A toy's two wheels share one axle, 200,000 a year. Zero is midway between the wheels, plus is left.

It turns at 450 rpm in plastic bores of 2.08 mm, from 14.1 to 17.6 on both sides. A gear with a 2.28 mm bore must sit firmly from 6.3 to 10.85, pushed on from the left; a housing wall ends at 5.3. The axle then goes into the right-hand bearing from the left. After that, a wheel with a blind bore is pressed on the right end; the bore is 2.02 mm from -17.75 to -19.9, then 1.68 mm to its floor at -24.4. On the left a loose wheel runs on the axle, with a 2.16 mm bore from 17.75 to 23. A collar with another 1.68 mm bore, from 23.1 to 27.6, keeps it on.

The drive gives 5 mN m, a stopped wheel 40 mN m, and someone may pull a wheel with 45 N. Floors can be damp.

Everything slides on from an end, so each grip must be thinner than what passes it later. I use 2 mm for the bearings and thin ends of 1.7 mm, knurled up to 1.82 mm, which still pass a 2.08 mm bore. The gear slides over the 2 mm body to its own seat of 2.3 mm, knurled to 2.42 mm.

A shoulder of 3.4 mm, from 5.7 to 6.3, stops the gear in place and leaves 0.4 mm to the housing wall. The ends are tapered to start the hubs, and every step that something slides over has a short cone. The axle is 52 mm long and ends on the floors of both blind bores.

Heading from 2 mm wire makes the shoulder and the seat without chips. The weakest section, 1.7 mm, sees 16 x 40 / (π x 1.7³) = 41 MPa, so strength is no problem. I harden it so that the knurls bite and the bearings don't wear it, and nickel plate it against damp.

CAD program (FreeCAD, mm):

```python
"""Axle."""

import FreeCAD as App
import Part
from FreeCAD import Vector

WHEEL_Y = 17
HUB_TOP = 7.4
SLIP_TOP = 6
WHEEL_2 = (7.85, 10.85)
AXLE_R, END_R, SEAT_R, SHOULDER_R, SHOULDER_SPAN, STEP_L = 1, 0.85, 1.15, 1.7, (5.7, 6.3), 0.3
COLLAR_FOOT = SLIP_TOP + 0.1
GRIP_L = 4.5
AXLE_FROM, AXLE_TO = -(WHEEL_Y + HUB_TOP), WHEEL_Y + COLLAR_FOOT + GRIP_L


def turned(points):
    """A polygon in the XZ plane, revolved."""
    corners = [Vector(r, 0, z) for r, z in points]
    face = Part.Face(Part.makePolygon(corners + corners[:1]))
    return face.revolve(Vector(0, 0, 0), Vector(0, 0, 1), 360)


def axle_profile():
    """Radius and place along the axle: a thin end for each hub, and a thick seat with a shoulder for the output gear."""
    (low, high), seat_end = SHOULDER_SPAN, WHEEL_2[1]
    right, left = AXLE_FROM + GRIP_L, AXLE_TO - GRIP_L - 0.1
    right_end = [(0, AXLE_FROM), (END_R - 0.2, AXLE_FROM), (END_R, AXLE_FROM + STEP_L), (END_R, right), (AXLE_R, right + STEP_L)]
    seat = [(AXLE_R, low), (SHOULDER_R, low), (SHOULDER_R, high), (SEAT_R, high), (SEAT_R, seat_end - STEP_L), (AXLE_R, seat_end)]
    return right_end + seat + [(AXLE_R, left - STEP_L), (END_R, left), (END_R, AXLE_TO - STEP_L), (END_R - 0.2, AXLE_TO), (0, AXLE_TO)]


def make_axle():
    # Knurls raise the ends from 1.7 to 1.82, which passes the bearings, and the seat from 2.3 to 2.42; drawn plain
    return turned(axle_profile())


result = make_axle()
Part.show(result)
```
